Petrol leaves a mower's welded steel tank through a small tap at the front of its sump. The tank wall is too thin to hold the tap.

- Wall: upright, 1.5 mm sheet; the hole is cut to suit.
- Axis: level, 13 mm above the wall's lower edge, on the middle of a sump 40 mm wide.
- Tap: male G1/8 thread, 7 mm long, sealed in the thread. Tap and hose fitting stick out about 50 mm and may be knocked.
- Petrol at 0.05 bar; no leaks under engine vibration.
- It must sit square and central while it is welded, without a fixture.

We need 400 a year.

A turned boss gives the tap the thread that the sheet cannot. It is 20 mm in diameter, the most that still leaves 3 mm of wall below it for a fillet weld all round. Outside the thread that gives 5 mm of steel, enough for a knock on the tap.

A 14 mm spigot, 3 mm long, drops into the wall's hole. It centres the boss, and the shoulder behind it sets it square, so the welder needs no fixture.

The boss stands 12 mm proud. The G1/8 thread runs right through, 15 mm in all, so the tap's 7 mm seals in the outer end, away from any distortion at the weld. A 1 mm chamfer breaks the outer edge.

S235 bar welds to the tank's sheet without trouble. The part is turned and tapped in two set-ups, and its thread is masked when the tank is coated.

CAD program (CadQuery, mm):

```python
"""Tank outlet. A boss, tapped G1/8 for the fuel tap; its spigot enters the tank above the sediment.

z is the boss's axis, which lies level on the tank and points out of it; z = 0 is the shoulder, on the wall's outer face.
"""

import cadquery as cq

OUTLET_D = 20
OUTLET_H = 12
OUTLET_SPIGOT = 14
PIPE_D = 9.728

r = OUTLET_D / 2
boss = (
    cq.Workplane("XZ")
    .polyline([
        (PIPE_D / 2, -3),
        (OUTLET_SPIGOT / 2, -3),
        (OUTLET_SPIGOT / 2, 0),
        (r, 0),
        (r, OUTLET_H - 1),
        (r - 1, OUTLET_H),
        (PIPE_D / 2, OUTLET_H),
    ])
    .close()
    .revolve(360, (0, 0), (0, 1))
)

result = boss
```
